- Passes the pull of two air cylinders to the column that stands between them.
- Datum: the column's axis.
- In the middle: a steel socket, 82 mm outside, that the yoke is permanently joined to.
- At 128 mm on each side: the M16 stud of a floating joint, pointing down. The joint's 27 mm hexagon seats on the upper face. The stud is 38 mm long and must also pass a 20 mm high lock nut below.
- Two upright ribs, 8 mm thick, stand on the upper face from 41 to 97 mm each side.
- Each cylinder pulls upward with up to 2.7 kN. The joints forgive 1.5 mm of offset.
- It moves with the lifted load, so mass counts.
- Yearly need: 60.

All the forces are vertical and act at three points on one line, so a flat plate will do: S235, laser-cut and welded round the socket. The stud limits the thickness to 18 mm; I take 15 mm, which leaves 3 mm of stud beyond the nut.

Bending is greatest at the socket's wall, 87 mm from the pull: 2.7 kN x 87 mm = 235 N m. The plate is about 87 mm wide there after the hole, which gives 72 MPa even if the ribs did nothing.

Toward the ends the moment falls away, so the outline tapers from a 112 mm round in the middle to 26 mm radii at the studs, joined by straight tangents. That saves mass and still leaves 17 mm of steel round each stud hole.

The middle hole is 82.4 mm, a slip fit for welding. The stud holes are 17.5 mm.

CAD program (FreeCAD, mm):

```python
"""Yoke."""

import math
import FreeCAD as App
import Part
from FreeCAD import Vector

CYLINDER_X = 128
SOCKET_D = 82
YOKE_T = 15
YOKE_D = 112
YOKE_END = 26
FLOAT_STUD = (16, 38)
CLEAR = {4: 4.5, 5: 5.5, 6: 6.6, 8: 9, 10: 11, 12: 13.5, 16: 17.5}  # ISO 273, medium
SIDES = (-1, 1)


def pair(w, y=0, x=0):
    return [(x + a * w / 2, y) for a in SIDES]


def holes(points, d, z0=-1, z1=30):
    return [Part.makeCylinder(d / 2, z1 - z0, Vector(x, y, z0)) for x, y in points]


def arc(a, b, c):
    return Part.Arc(Vector(*a), Vector(*b), Vector(*c)).toShape()


def line(a, b):
    return Part.LineSegment(Vector(*a), Vector(*b)).toShape()


lean = math.asin((YOKE_D / 2 - YOKE_END) / CYLINDER_X)
inner, outer = ((x + r * math.sin(lean), r * math.cos(lean)) for x, r in ((0, YOKE_D / 2), (CYLINDER_X, YOKE_END)))
outline = Part.Wire([
    arc((-inner[0], inner[1]), (0, YOKE_D / 2), inner),
    line(inner, outer),
    arc(outer, (CYLINDER_X + YOKE_END, 0), (outer[0], -outer[1])),
    line((outer[0], -outer[1]), (inner[0], -inner[1])),
    arc((inner[0], -inner[1]), (0, -YOKE_D / 2), (-inner[0], -inner[1])),
    line((-inner[0], -inner[1]), (-outer[0], -outer[1])),
    arc((-outer[0], -outer[1]), (-CYLINDER_X - YOKE_END, 0), (-outer[0], outer[1])),
    line((-outer[0], outer[1]), (-inner[0], inner[1])),
])
yoke = Part.Face(outline).extrude(Vector(0, 0, YOKE_T))
yoke = yoke.cut(holes([(0, 0)], SOCKET_D + 0.4))
yoke = yoke.cut(holes(pair(2 * CYLINDER_X), CLEAR[FLOAT_STUD[0]]))

result = yoke
Part.show(result)
```
